Four of these hang the liquid tank of a spraying drone on its landing gear. Each joins a round leg tube, 18 mm across and leaning 17 degrees, to an M5 threaded insert in the tank. From the tube's axis the insert's face lies 20 mm away, square to the tube; its thread is 9.5 mm deep, and its place may be off by a fraction of a millimetre. The tube has a 3.2 mm cross hole at the same height, at right angles to the insert's axis. The part is joined to the tank first, and the tube then slides in lengthwise. On two of the tubes a clamp begins 16.5 mm below the insert's axis. Tank, liquid and battery weigh about 16 kg, and a hard landing at 3 g raises the share of each to 118 N. Wet with pesticide; 32,000 a year.

The order of assembly shapes this part. The screw into the tank must be tightened through the collar while the tube is still absent, so an 11 mm bore runs in from the far side. The screw's head then rests 12 mm from the tube's axis, and a button head ends just outside the 18.2 mm tube bore. The tube slides past it.

The hole under the head is 6.5 mm for an M5 screw. That play lets the stay be lined up for its tube before the screw is tight.

The collar is 24 mm across and 26 mm tall, which clears the clamp below by 3.5 mm. A cross screw through small bosses fixes its height. The stub is 16 mm thick and widens to 20 mm at the tank. At its bored section, 118 N × 20 mm is at most about 8 MPa. Glass-filled nylon is ample, moulded with slides for the collar and for the screw's hole.

CAD program (FreeCAD, mm):

```python
"""Tank stay. A collar on the upright, with a stub that is screwed to the tank before the leg goes in."""

import FreeCAD as App
import Part
from FreeCAD import Vector
from math import radians, tan

GLUE = 0.2
LEG_D = 18
STAY_D = 16
STAY_L = 20
STAY_BOSS = 14.5
STAY_HALF = 13
STAY_SEAT, STAY_FLAT = -12, 12.5  # under the heads of the screw into the tank and the one through the upright
STAY_HOLE, STAY_BORE = 6.5, 11  # screw and head have room for the stay to find its upright


def slope(angle):
    return tan(radians(angle))


def peg(start, end, d, draft=0):
    """A round boss or hole between two points, narrowing by the draft."""
    start = Vector(*start)
    way = Vector(*end) - start
    if draft:
        return Part.makeCone(d / 2, d / 2 - way.Length * slope(draft), way.Length, start, way)
    return Part.makeCylinder(d / 2, way.Length, start, way)


bosses = [
    peg((0, 0, -STAY_HALF), (0, 0, STAY_HALF), LEG_D + 6),
    peg((0, 0, 0), (-STAY_L, 0, 0), STAY_D),
    peg((3 - STAY_L, 0, 0), (-STAY_L, 0, 0), STAY_D + 4),
    peg((0, 0, 0), (STAY_BOSS, 0, 0), 15),
]
holes = []
for way in (1, -1):
    bosses.append(peg((0, 0, 0), (0, STAY_FLAT * way, 0), 9, 3))
    holes.append(peg((0, 0, 0), (0, STAY_FLAT * way, 0), 3, -0.6))
for way in (1, -1):
    holes.append(peg((0, 0, 0), (0, 0, 14 * way), LEG_D + GLUE, -0.5))
holes.append(peg((STAY_SEAT, 0, 0), (STAY_BOSS, 0, 0), STAY_BORE, -0.6))
holes.append(peg((STAY_SEAT, 0, 0), (-STAY_L, 0, 0), STAY_HOLE, -0.6))

part = bosses[0].multiFuse(bosses[1:]).removeSplitter()
for hole in holes:
    part = part.cut(hole)

result = part.removeSplitter()
Part.show(result)
```
